A rail-guided pallet car must be told to slow down before either end of its track, by a target that an inductive sensor on the car passes over at 1 m/s. The target sits on two rail clips, each with a flat top 36 mm long along the rail and an M8 bolt; the bolts are 440 mm apart. Measured from the bolt nearer the track's middle, the signal must begin 145 mm further out and last at least 0.12 s. The sensor is 18 mm across, with a range of 12 mm. Its axis passes 39 mm outside the bolt line, and its face 13 mm above the clips' tops. One target serves each end of the track, 120 a year in all, in a dry hall.

The signal needs at least 120 mm of steel at 1 m/s. I make the tongue 150 long, which gives 0.15 s.

It starts 145 from one bolt and ends 295 from it, which is 145 from the other. It therefore lies midway, and the same piece fits both ends of the track.

The tongue reaches 50 out from the bolt line. The sensor's face covers 30 to 48, so it sees steel over its whole width. S235 plate 5 thick leaves an air gap of 13 - 5 = 8 mm, within the range of 12.

A strip 36 wide, as long as the clips are apart plus 18 beyond each bolt, joins the two 9 mm holes. The outline is laser cut with 3 mm corners. At 476 long the piece is too big for the deburring drum, so its edges are chamfered on the mill, held by its own two holes. Zinc plating follows.

The model, in OpenSCAD:

```openscad
// Slow flag. Its tongue lies midway between its bolts, so that it serves at both ends.

$fn = 96;
eps = 0.01;

TRACK_L = 6000;
FOOT_PITCH = 440;
FEET = 14;
CLIP_W = 36;
BUFFER_L = 80;
// the tongue's length along the rail, its reach from the bolt line, and the plate's thickness
FLAG_L = 150;
FLAG_REACH = 50;
FLAG_T = 5;
SLOW_LEAD = 1080;  // ahead of the buffer: from 1 to 0.25 m/s at 0.5 m/s2 takes 938, and 50 to respond
WHEELBASE = 1320;
CHEEK_L = 210;
HOUSING_X = (WHEELBASE + CHEEK_L) / 2;
STRIKE_T = 55;
TRAVEL = TRACK_L / 2 - BUFFER_L - HOUSING_X - STRIKE_T;  // each way from the middle
SLOW_X = [-665, 665];
CLEAR_M8 = 9;
FEET_X = [for (k = [0 : FEET - 1]) FOOT_PITCH * (k - (FEET - 1) / 2)];
bolts = [FEET_X[FEET - 4], FEET_X[FEET - 3]];
trips = SLOW_X[1] + TRAVEL - SLOW_LEAD;
end = 1;
corner_r = 3;

first = bolts[0];
span = bolts[1] - bolts[0];

module outline() {
    translate([-CLIP_W / 2, -CLIP_W / 2])
        square([span + CLIP_W, CLIP_W]);
    translate([trips + end * FLAG_L / 2 - first - FLAG_L / 2, -CLIP_W / 2])
        square([FLAG_L, FLAG_REACH + CLIP_W / 2]);
}

module flag() {
    difference() {
        linear_extrude(height = FLAG_T)
            // outer corners, then inner ones
            offset(r = -corner_r) offset(delta = corner_r)
                offset(r = corner_r) offset(delta = -corner_r)
                    outline();
        for (x = bolts)
            translate([x - first, 0, -eps])
                cylinder(d = CLEAR_M8, h = FLAG_T + 2 * eps);
    }
}

flag();
```
